A small electric gripper holds a plastic vial upright while its cap is screwed off. It needs two jaws, one on each slider.

- The vial is 28 mm in diameter; grip it between 12 and 30 mm above its foot.
- Measured from the vial's axis with the gripper closed on a 28 mm vial, each slider's mounting face is 12 mm out in the closing direction. Across that direction the slider runs from 22 to 39.7 mm, with two M3 threads at 27 and 35, right through its 7 mm. It is 16 mm high; its middle and both threads are 21 mm above the vial's foot. From this position each slider can close 2 mm further and open 5 mm.
- The gripper's body starts at 40 mm.
- Closing force is 200 N. The pair must resist 2 N m of cap torque.
- Rubber pads 7 × 16 × 1 mm are in stock. They squeeze by 0.15 mm and have a friction of about 0.6.
- Water and solvent may drip on it.
- 40 a year.

A flat jaw would touch the vial on one line and let it slip sideways. I cut a shallow vee with flanks at 20°, and glue a pad on each flank. The pair then centres the vial on four pads. Each presses with 100/cos 20° = 106 N, and 4 × 0.6 × 106 × 0.014 m = 3.6 N m, against the 2 N m asked.

The vee's depth allows for the squeezed pad, so the jaws close on a 28 mm vial with the sliders' faces 12 mm out. Each slider still has 2 mm to go there, so the force lands on the vial and not on the gripper's own stop.

The jaw is a 6061 arm, milled and anodised, 9 mm thick and 18 mm high. The vial pushes it off its slider, 27 mm from the nearer screw: 5,400 N mm on the section left beside that screw's hole is about 32 MPa. Prying about the far end loads the nearer M3 screw with about 585 N. The screw heads sink 3 mm, which leaves 6 mm under them.

CAD program (FreeCAD, mm):

```python
"""Clamp jaw. The origin is on the vial's axis, 21 mm above its foot; x points to the gripper's body, and y out from the vial, along the line of closing."""

import math
import FreeCAD as App
import Part
from FreeCAD import Vector

BACK = Vector(0, 1, 0)
CLEAR = {3: 3.4, 4: 4.5, 5: 5.5, 6: 6.6, 8: 9}
COUNTERBORE = {3: 6.5, 4: 8.5, 5: 10, 6: 11, 8: 15}
VEE = 20
PAD_T = 1
PAD_SQUEEZE = 0.15
VIAL_D = 28
CLAMP_BODY = (40, 96)
CLAMP_JAW_Z = (12, 30)
CLAMP_JAW_T = 9
CLAMP_JAW_IN = 12
CLAMP_JAW_SCREWS = (27, 35)


def prism(corners, start, end):
    """A polygon in XY, drawn out along z from start to end; a corner's third number is its radius."""
    points = [Vector(c[0], c[1], start) for c in corners]
    solid = Part.Face(Part.makePolygon(points + points[:1])).extrude(Vector(0, 0, end - start))
    for c in corners:
        if len(c) > 2:
            middle = Vector(c[0], c[1], (start + end) / 2)
            edges = [e for e in solid.Edges if e.CenterOfMass.distanceToPoint(middle) < 1e-4]
            solid = solid.makeFillet(c[2], edges)
    return solid


def drill(solid, points, way, d, depth):
    """Holes into the face that looks along way."""
    for p in points:
        solid = solid.cut(Part.makeCylinder(d / 2, depth, p, way * -1))
    return solid


def counterbore(solid, points, way, d, depth, sunk):
    solid = drill(solid, points, way, CLEAR[d], depth)
    return drill(solid, points, way, COUNTERBORE[d], sunk)


def vee_apex(d):
    """From the axis of what is gripped, with the pads squeezed."""
    return (d / 2 + PAD_T - PAD_SQUEEZE) / math.cos(math.radians(VEE))


apex, half = vee_apex(VIAL_D), (CLAMP_JAW_Z[1] - CLAMP_JAW_Z[0]) / 2
notch, y0, y1 = (apex - CLAMP_JAW_IN) / math.tan(math.radians(VEE)), CLAMP_JAW_IN, CLAMP_JAW_IN + CLAMP_JAW_T
jaw = prism([(-14, y0), (-notch, y0), (0, apex, 4), (notch, y0), (CLAMP_BODY[0] - 1, y0), (CLAMP_BODY[0] - 1, y1), (-14, y1, 3)], -half, half)
jaw = counterbore(jaw, [Vector(x, y1, 0) for x in CLAMP_JAW_SCREWS], BACK, 3, CLAMP_JAW_T, 3)

result = jaw
Part.show(result)
```
